Inside each folding motor tube of a drone lie two coils of spare lead: one pays out when the tube folds, the other lets the motor's plugs be drawn out of the tube's mouth. Something between them has to hold the two 3.5 mm power leads and the 2.2 mm signal pair, so that a fold does not tug at the plugs, and has to keep spray from running through. The bore is 26 mm, the coils end and begin 215 and 270 mm from the fold pivot, and 9,600 are needed a year.

The job is to grip three leads and a bore at once, so I use a plain disc of EPDM, 4 mm thick, cut from sheet on a steel-rule die.

At 26.6 mm it is 0.3 mm a side larger than the bore and stays where it is pushed. The holes are 3.3, 2.0 and 3.3 mm, each 0.2 mm under its lead. That closes round the power leads, but not round the signal pair: its two twisted wires of 1.1 mm fill only half of a 2.2 mm circle, and spray would creep along the grooves between them. So before the disc goes into the tube, those grooves are filled with butyl mastic over 10 mm of the pair: the 4 mm that lies in the disc and 3 mm on either side. The pair is then round there, and its hole closes on it too.

They sit 120° apart on a radius of 7 mm. The leads therefore leave the disc spread round the bore, ready to start a coil on either side, and the rubber between holes is over 8 mm wide. The 55 mm between the coils is far more than the disc needs, so its place along the tube is not critical. How hard the leads can be pulled before they slip is to be tested.

The part in OpenSCAD (millimetres):

```openscad
// Tube bung. Shuts the motor tube between its two coils, so that a fold does not pull at the plugs.
// z runs outward along the tube from the disc's inner face, which lies 240 mm from the fold pivot.

$fn = 96;

TUBE_WALL = 2;
MOTOR_D = 30;
FEED_D = 3.5;
SIGNAL_D = 2.2;  // over both wires of the twisted pair; butyl mastic fills its grooves where it passes the disc
// rubber bungs shut the bores and anchor the leads
LEAD_GRIP = 0.2;
BUNG_T = 4;
BUNG_GRIP = 0.6;
TUBE_BUNG_D = MOTOR_D - 2 * TUBE_WALL + BUNG_GRIP;
TUBE_BUNG_HOLES_R = 7;
TUBE_FAN = 120;
MOTOR_LEADS = [[FEED_D, 1], [SIGNAL_D, 0], [FEED_D, -1]];  // diameter, and which way round the disc it lies from the signal pair
eps = 0.01;

difference() {
    cylinder(d = TUBE_BUNG_D, h = BUNG_T);
    for (lead = MOTOR_LEADS)
        rotate(90 + lead[1] * TUBE_FAN)
            translate([TUBE_BUNG_HOLES_R, 0, -eps])
                cylinder(d = lead[0] - LEAD_GRIP, h = BUNG_T + 2 * eps);
}
```
